- Inner pivot eye of a tubular wishbone.
- Datum: the pin's axis and the eye's mid-length.
- It turns on a 10 mm pin in two pressed-in plastic bushes, 12 mm outside, with flanges 1 mm thick and 18 mm across.
- It sits in a fork 38 mm wide, whose back wall is 24 mm from the axis.
- A steel tube, 25 mm outside with a 2 mm wall, is welded to its side at mid-length, 12 or 27 degrees off square to the axis.
- Radial load taken as 2.5 kN, in a hard turn on the bump stop. It swings about 48 degrees.
- Grit and water get in.
- 32 a year.

The fork sets the length. 38 mm less two 1 mm flanges leaves 36, and I make the eye 35.5 for 0.5 mm of free play.

The outside is my choice. At 28 mm it is a little wider than the 25 mm tube, so the notched tube end wraps onto it with room for the weld above and below. It leaves 10 mm to the fork's back wall. The wall is 8 mm thick, which takes a weld on one side without collapsing the bore.

At mid-length there is room for the 12 degree tube only. It reaches 14 x tan 12 + 12.5 / cos 12 = 15.8 mm from mid-length, and the eye ends at 17.75. The 27 degree tube would reach 14 x tan 27 + 12.5 / cos 27 = 21 mm, so about 3 mm of it would hang past the end, where the weld has nothing to land on and water gets into the tube. The fork leaves no room for a longer eye. So I ask the designer of the wishbone's tubes to move that tube's end 6 mm along the eye, away from the end that it would overhang, and to cut it to suit. It then leans 28 degrees and reaches 14 x tan 28 + 12.5 / cos 28 - 6 = 15.6 mm, which is 2 mm inside the end. The brace between the wishbone's two tubes, 52 mm out from the pins, has to grow with them by 6 x (1 - 52 / 190) = 4.4 mm at each end, and I ask for that too. The damper's saddle, 115 mm out, can stay: each tube lies 2.4 mm further out there, still under the saddle's bend, where it is welded. The eye is the same for both tubes.

Welding still pulls the bore slightly oval. So the ring is turned from S235 bar with its bore 0.5 mm small, and reamed to 12 mm once the wishbone is welded. The bushes then press into a true seat. Each has about 9 mm of length in the eye, so 2.5 kN gives 2,500 / (2 x 9 x 10) = 14 MPa. Where the tube sits 6 mm off the middle, the nearer bush takes up to 0.5 + 6 / 26.5 = 73% of the load, or 20 MPa. Small chamfers at both ends lead the bushes in.

The part in OpenSCAD (millimetres):

```openscad
// Short eye. The pin's axis is z; the eye stands on z = 0, so its mid-length is at z = 17.75.

$fn = 96;

EYE = 28;
BUSH = 12;
EYE_SHORT = 35.5;
length = EYE_SHORT;
outer = EYE;
inner = BUSH;
rim = 0.3;

module sleeve() {
    rotate_extrude()
        polygon([
            [inner / 2 + rim, 0],
            [outer / 2 - rim, 0],
            [outer / 2, rim],
            [outer / 2, length - rim],
            [outer / 2 - rim, length],
            [inner / 2 + rim, length],
            [inner / 2, length - rim],
            [inner / 2, rim]
        ]);
}

sleeve();
```
